Front half of the hip cover on a wheeled reception robot, white, 12 a year. Guests' knees and bags will bump it.

Datum: the waist's vertical axis; x sideways, y rearward, z from the floor.
- Below: it stands on a flat deck at z 523, whose edges are at y −170 and x ±216, and is solvent-welded to it.
- Behind: it meets the rear half at y 0, with a 1 mm gap. Outer half widths there are 211 at z 523, 187 at z 635 and 174 at z 757.
- Above: a belt starts at z 757, its front at y −127.
- Inside: a plate at z 739 to 747 reaches x ±150, y −84; a nose 68 mm wide runs on to y −110. Two nylon ties, screwed onto this plate at x ±135, are bonded inside the front, so that a push goes into the frame.
- A laser scanner at (0, −100) looks forward at z 729 and needs a free view of 140°; a dark pane will close the opening from behind.

This skin curves both ways and carries only bumps. ABS formed over one tool suits it, with a 3 mm wall.

The tool pulls straight forward, so the flanks get 3° of draft, and the edges are rounded to 10 mm. The front face leans from y −166 at the deck, just inside its edge, to −126 at the top, where it runs into the belt. A 300 mm radius blends its two slopes.

The scanner sits about 27 mm behind the outer face, so 70° to either side needs 27 × tan 70° = 74 mm of half width. I rout a notch that is 90 mm wide at z 691 and opens to 212 mm at the top. At the beam's height its half width is 80 mm. Leaving it open at the top lets the pane run up to the belt without a thin bridge of plastic above it.

The part in build123d (millimetres):

```python
"""Hip front."""

import math
from functools import cache
from build123d import *

WALL, EDGE = 3, 10  # formed and heat-bent ABS
DRAFT = 3  # on the formed shells' flanks
SEAM, GAP = 0.15, 1  # a trimmed rim's bond line; the gap between shells that come off
PAST_RIM = 8  # a forming tool runs on past the trim line
CREASE = 523
HIP_TOP = 757
HIP = [(171, 790, 22), (187, 635, 500), (220, 485, 22)]
HIP_FRONT = [(-123, 810), (-132, 640, 300), (-181, 470)]
HIP_BACK = [(96, 810), (96, 640, 300), (128, 470)]
HIP_NOTCH = [(45, 691), (106, HIP_TOP)]


def level(z):
    return Plane.XY.offset(z)


def front(y):
    """The plane at y that looks forward; its u and v are x and z."""
    return Plane.XZ.offset(-y)


def both(half):
    """A whole outline from its half at +u."""
    return half + [(-c[0], *c[1:]) for c in half[::-1]]


def outline(corners, inset=0):
    """The face inside these corners, or inset from them all round."""
    if inset:
        turn = sum(a[0] * b[1] - a[1] * b[0] for a, b in zip(corners, corners[1:] + corners[:1]))
        corners = shifted([corners[-1], *corners, corners[0]], math.copysign(inset, turn))[1:-1]
    with BuildSketch() as sketch:
        Polygon(*[c[:2] for c in corners], align=None)
        for u, v, *radius in corners:
            if radius and radius[0]:
                fillet(sketch.vertices().sort_by_distance((u, v, 0))[0], radius[0])
    face = sketch.face()
    return face if face.normal_at().Z > 0 else -face


def oblong(width, height, radius=0, at=(0, 0)):
    return [(at[0] + u * width / 2, at[1] + v * height / 2, radius) for u, v in ((-1, -1), (1, -1), (1, 1), (-1, 1))]


def shifted(path, t):
    """The path that runs t to the left of this one, with concentric bends."""
    points = [Vector(*c[:2]) for c in path]
    lefts = [Vector(0, 0, 1).cross(b - a).normalized() for a, b in zip(points, points[1:])]
    result = []
    for corner, point, before, after in zip(path, points, [lefts[0], *lefts], [*lefts, lefts[-1]]):
        moved = point + (before + after) * (t / (1 + before.dot(after)))
        result.append((moved.X, moved.Y, corner[2] - t * math.copysign(1, before.cross(after).Z) if len(corner) > 2 and corner[2] else 0))
    return result


def prism(plane, corners, depth, mode=Mode.ADD, centred=False):
    """Extrudes an outline from the plane."""
    extrude((plane.offset(-depth / 2) if centred else plane) * outline(corners), amount=depth, dir=plane.z_dir, mode=mode)


def hull(face_view, side_view, edge, inset=0, pull=0):
    """The body that has both outlines, with rounded edges where they meet. With pull = -1 or 1 it is one half, drafted toward that end of y."""
    with BuildPart() as column:
        if pull:
            extrude(Plane((0, -pull * PAST_RIM, 0), (-pull, 0, 0), (0, pull, 0)) * outline(face_view, inset), amount=260, taper=DRAFT)
        else:
            extrude(Plane.XZ * outline(face_view, inset), amount=100, both=True)
    with BuildPart() as beam:
        extrude(Plane.YZ * outline(side_view, inset), amount=300, both=True)
    with BuildPart() as body:
        add(column.part)
        add(beam.part, mode=Mode.INTERSECT)
        fillet([e for e in body.edges() if all(p.part.shell().distance_to(e.position_at(0.5)) < 1e-3 for p in (column, beam))], edge - inset)
    return body.part


def half_view(profile, pull):
    """A shell's side outline, closed beyond its rim."""
    return profile + [(-pull * 40, profile[-1][1]), (-pull * 40, profile[0][1])]


@cache
def hip_body(pull, inset):
    return hull(both(HIP), half_view(HIP_FRONT if pull < 0 else HIP_BACK, pull), EDGE, inset, pull)


def trimmed(pull, low, high):
    """Keeps the half of a shell on that side of the seam, between two heights."""
    prism(level(low), oblong(600, 400, 0, (0, pull * (200 + GAP / 2))), high - low, Mode.INTERSECT)


def notch(corners, past):
    """A trapezoid notch from its floor and mouth corners, running on past the edge."""
    (x0, z0), (x1, z1) = corners
    return both([(x0, z0, 6), (x1 + past * (x1 - x0) / abs(z1 - z0), z1 + math.copysign(past, z1 - z0))])


with BuildPart() as shell:
    add(hip_body(-1, 0))
    add(hip_body(-1, WALL), mode=Mode.SUBTRACT)
    trimmed(-1, CREASE + SEAM, HIP_TOP)
    prism(front(-100), notch(HIP_NOTCH, 12), 60, Mode.SUBTRACT)

result = shell.part
```
